We need the left upright of a floor cleaning robot, joining chassis and top. In mm: x left from centre, y rearward from mid-body, z from the floor.

- Chassis: top z 157; M5 at x 154, y −98/−66/158/180.
- Water tank: y −48 to 139, to x 197 and z 298.
- Ending at x 166, on M4: shelf, z 318, y −30/64/158, bringing 100 N; bulkheads, y −65/171, z 360/530; board tray, y −147, z 250/470.
- Outside: computer, M4, y −30/90, z 390/460; side cover, 4.2 mm screws (−30,364), (154,366), (−30,530), (60,530), pegs (−168,345), (−168,520) in rubber grommets for 11 mm holes.
- Screen hinge: axis y 138, z 596; three M4 on radius 16, 30°/150°/270° up from rearward; 12 N·m; cable through its middle.
- Front cover: y −200, 4.2 mm screws x 181, z 330/500.
- Rear cover: y 200, 4.2 mm screws x 154, z 320/510.
- Cables, 20 across: (−175,400), (100,535).
- Top deck: underside z 559, M4 screws x 181, y −135/−40/55.

Damp indoor air. 2,000 a year.

Everything bolts to one upright plane at x 166, with faces turned off it for the chassis and covers. That is a bent sheet part: 3 mm S235, laser-cut and powder-coated against the damp, with no tool to pay for.

Five flanges do the joining. Two feet turn inward on to the chassis, and the rear flange turns inward too. The front and top flanges turn outward, where their screws lie at x 181. The top one takes clinch nuts, so the deck screws down from above.

The tank reaches outside the frame's plane, so the sheet stands on two legs and arches over it at z 305, 7 mm clear.

For the hinge the web rises in a rounded neck 48 mm wide, with a 14 mm hole for the cable. The hinge's 12 N·m acts in the plane of the sheet, where it is stiff, and gives under 20 MPa even across the screw holes.

CAD program (CadQuery, mm):

```python
"""Left frame."""

import math
import cadquery as cq

BODY_TOP = 559
PIVOT_Y, PIVOT_Z = 138, 596
CHASSIS_Z, CHASSIS_T = 152, 5
CHASSIS_TOP = CHASSIS_Z + CHASSIS_T
CLINCH = (5.4, 7.9, 2)
FRAME_X, FRAME_Y, FRAME_T = 166, (-200, 200), 3
FRAME_OUT = FRAME_X + FRAME_T
FRAME_FLANGE = 23
COVER_SCREW_X, FRONT_SCREW_X = FRAME_X - 12, FRAME_X + 15  # the front shell's screws are reached once the side panels are off
LEGS = [(-110, -54), (146, 194)]
FOOT_SCREW_Y = (-98, -66, 158, 180)
FRONT_BOSS_Z, REAR_BOSS_Z = (330, 500), (320, 510)
SIDE_BOSSES = [(-30, 364), (154, 366), (-30, 530), (60, 530)]  # their screws go in from inside the frame, once the tubs that stand on the shelf are lifted out
SIDE_PEGS = [(-168, 345), (-168, 520)]
PEG_HOLE = 11
DECK_SCREW_X = FRAME_X + 15
DECK_SCREW_Y = (-135, -40, 55)
SHELF_Z = 304  # underside of the tank deck
SHELF_SCREWS = [(-30, 318), (64, 318), (158, 318)]
SHELF_ARM_SCREW = (-175, SHELF_SCREWS[0][1])  # used only in the right frame, which mirrors this one
BULKHEAD_Y = (-54, 182)  # front faces
BULKHEAD_SCREW_Z = (360, 530)
TRAY_Y = -160
TRAY_SCREW_Z = (250, 470)
LOOM_HOLES = [(-175, 400), (100, 535)]
HINGE_SCREWS = (16, 30, (30, 150, 270))  # radius in the frame, radius in the arm, angles
SIDE_UNIT_SCREWS = [(y, z) for y in (-30, 90) for z in (390, 460)]


def polar(radius, degrees, about=(0, 0)):
    return about[0] + radius * math.cos(math.radians(degrees)), about[1] + radius * math.sin(math.radians(degrees))


def flange(plane, centre, across, out, length):
    """A right-angled bend about centre with its flat lip, with an inside radius of one thickness.

    The web lies on the across side of centre (+1 or -1 in x), the lip on the out side.
    """
    x, v = centre
    t, r = FRAME_T, 2 * FRAME_T
    lip = x - across * (FRAME_FLANGE - r)
    k = math.sqrt(0.5)
    return (
        plane.moveTo(x + across * r, v)
        .threePointArc((x + across * r * k, v + out * r * k), (x, v + out * r))
        .lineTo(lip, v + out * r)
        .lineTo(lip, v + out * t)
        .lineTo(x, v + out * t)
        .threePointArc((x + across * t * k, v + out * t * k), (x + across * t, v))
        .close()
        .extrude(length)
    )


def holes(d, spots, plane, depth):
    return plane.pushPoints(spots).circle(d / 2).extrude(depth)


def hinge_holes(radius):
    return [polar(radius, angle, (PIVOT_Y, PIVOT_Z)) for angle in HINGE_SCREWS[2]]


def bulkhead_screws(which):
    return [(BULKHEAD_Y[which] - 11, z) for z in BULKHEAD_SCREW_Z]


def tray_screws():
    return [(TRAY_Y + 13, z) for z in TRAY_SCREW_Z]


def make_left_frame():
    x0, x1, t, r = FRAME_X, FRAME_OUT, FRAME_T, 2 * FRAME_T
    front, rear, low, top = FRAME_Y[0] + r, FRAME_Y[1] - r, CHASSIS_TOP + r, BODY_TOP - r
    (a, b), (c, d) = LEGS

    # web, with a round head about the pivot
    frame = (
        cq.Workplane("YZ", origin=(x0, 0, 0))
        .polyline([
            (PIVOT_Y - 24, PIVOT_Z), (PIVOT_Y - 24, top), (front, top), (front, 212), (a, 212), (a, low), (b, low),
            (b, SHELF_Z + 1), (c, SHELF_Z + 1), (c, low), (d, low), (rear, top), (PIVOT_Y + 24, top), (PIVOT_Y + 24, PIVOT_Z),
        ])
        .threePointArc((PIVOT_Y, PIVOT_Z + 24), (PIVOT_Y - 24, PIVOT_Z))
        .close()
        .extrude(t)
    )
    for radius, corners in (
        (8, [(front, 212), (front, top)]),
        (10, [(a, 212), (b, SHELF_Z + 1), (c, SHELF_Z + 1), (PIVOT_Y - 24, top)]),
        (4, [(rear, top), (PIVOT_Y + 24, top)]),
    ):
        frame = (
            frame.edges("|X")
            .filter(lambda e: (round(e.Center().y), round(e.Center().z)) in corners)
            .fillet(radius)
        )

    # feet
    for y0, y1 in LEGS:
        y1 = min(y1, rear - 4)
        frame = frame.union(flange(cq.Workplane("XZ", origin=(0, y0, 0)), (x1 - r, low), 1, -1, y0 - y1))
    frame = frame.cut(holes(5.5, [(COVER_SCREW_X, y) for y in FOOT_SCREW_Y], cq.Workplane(origin=(0, 0, CHASSIS_TOP)), r))

    # front and rear flanges
    for y, way, root, x, heights in ((front, -1, x0 + r, FRONT_SCREW_X, FRONT_BOSS_Z), (rear, 1, x1 - r, COVER_SCREW_X, REAR_BOSS_Z)):
        z0, z1 = heights[0] - 20, heights[1] + 20
        frame = frame.union(flange(cq.Workplane("XY", origin=(0, 0, z0)), (root, y), way, way, z1 - z0))
        frame = frame.cut(holes(4.8, [(x, z) for z in heights], cq.Workplane("XZ", origin=(0, y, 0)), -way * r))

    # deck flange
    y0, y1 = DECK_SCREW_Y[0] - 15, DECK_SCREW_Y[-1] + 15
    frame = frame.union(flange(cq.Workplane("XZ", origin=(0, y0, 0)), (x0 + r, top), -1, 1, y0 - y1))
    frame = frame.cut(holes(CLINCH[0], [(DECK_SCREW_X, y) for y in DECK_SCREW_Y], cq.Workplane(origin=(0, 0, top)), r))

    # holes in the web
    screws = (SHELF_SCREWS + [SHELF_ARM_SCREW] + bulkhead_screws(0) + bulkhead_screws(1) + tray_screws()
              + SIDE_UNIT_SCREWS + hinge_holes(HINGE_SCREWS[0]))
    for size, spots in (
        (4.8, SIDE_BOSSES),
        (PEG_HOLE, SIDE_PEGS),
        (4.5, screws),
        (20, LOOM_HOLES),
        (14, [(PIVOT_Y, PIVOT_Z)]),
    ):
        frame = frame.cut(holes(size, spots, cq.Workplane("YZ", origin=(x0, 0, 0)), t))
    return frame


result = make_left_frame()
```
